Two joints in a robot's thumb turn on hardened pins, 2.97 mm thick. Each joint needs a pair of these bearings, which makes 2,000 a year.
- The turning piece is aluminium, 10.8 mm wide. It can be bored from both sides to suit, but only the outer 2.3 mm of each side is free.
- It stands between two fixed cheeks, 13.7 mm apart, in which the pin is fast.
- In the space on each side runs a flat rod, 1.2 mm thick. The edge of its eye comes within 2.2 mm of the pin's axis.
- The piece must not wander sideways by more than 0.2 mm in all, and side loads must reach the cheeks without touching the rods.
- Radial load: up to 240 N on a pair, while swinging slowly through 60°.
- Greased once at assembly; dry surroundings.

Loose spacer rings could fill the 1.45 mm on each side, but they are fiddly to thread onto a pin between moving rods. Here the bearing brings its own spacer: a nose that reaches 1.38 mm out of the piece, almost to the cheek. Two noses leave 0.14 mm of play in all.

The nose is 4.2 mm across, so its edge lies 2.1 mm from the axis and clears the rod's eye by 0.1 mm.

Inside, the body is 2.3 mm long and 4.63 mm across, pressed into a 4.6 mm hole. A flange of 5.3 × 0.4 mm sets the depth. It sits flush in a recess, out of the rod's way, and carries the side load into the aluminium.

The bore runs through body and nose, 3.68 mm in all. 120 N on 3 × 3.68 mm is 11 MPa, which is mild for phosphor bronze on a hardened pin. Bore, nose and flange are turned in one chucking, so they run true, and parted off the bar. Pressing in closes the bore by 0.01 to 0.015 mm in the body, up to half of the pin's 0.03 mm of play, but not in the nose. So the two bores of a pair are reamed to 3 mm in line once both are pressed in, and the pin bears on their whole length.

The part in FreeCAD (millimetres):

```python
"""Thumb bush. A bush whose nose reaches across the rod's room to the frame's cheek, and takes the side load there."""

import FreeCAD as App
import Part
from FreeCAD import Vector

PIN_D = 3
BUSH_D = 4.6
BUSH_L = 2.3
PRESS = 0.03
FLANGE_D = 5.3
FLANGE_T = 0.4
LEAD_IN = 0.2
BUSH_NOSE_D, THUMB_END_PLAY = 4.2, 0.14  # the noses of its bushes hold each bending joint between the frame's cheeks
CHANNEL_W = 13.7
CARRIER_W = 10.8


def turned(*corners):
    """A body of revolution about Z through corners (radius, z)."""
    points = [Vector(r, 0, z) for r, z in corners]
    profile = Part.Face(Part.makePolygon(points + points[:1]))
    return profile.revolve(Vector(0, 0, 0), Vector(0, 0, 1), 360)


BUSH_R = (BUSH_D + PRESS) / 2
BUSH_PROFILE = [(BUSH_R - LEAD_IN, BUSH_L), (BUSH_R, BUSH_L - LEAD_IN), (BUSH_R, FLANGE_T), (FLANGE_D / 2, FLANGE_T), (FLANGE_D / 2, 0)]
BUSH_NOSE = (CHANNEL_W - CARRIER_W - THUMB_END_PLAY) / 2

bush = turned((PIN_D / 2, -BUSH_NOSE), (PIN_D / 2, BUSH_L), *BUSH_PROFILE, (BUSH_NOSE_D / 2, 0), (BUSH_NOSE_D / 2, -BUSH_NOSE))

result = bush
Part.show(result)
```
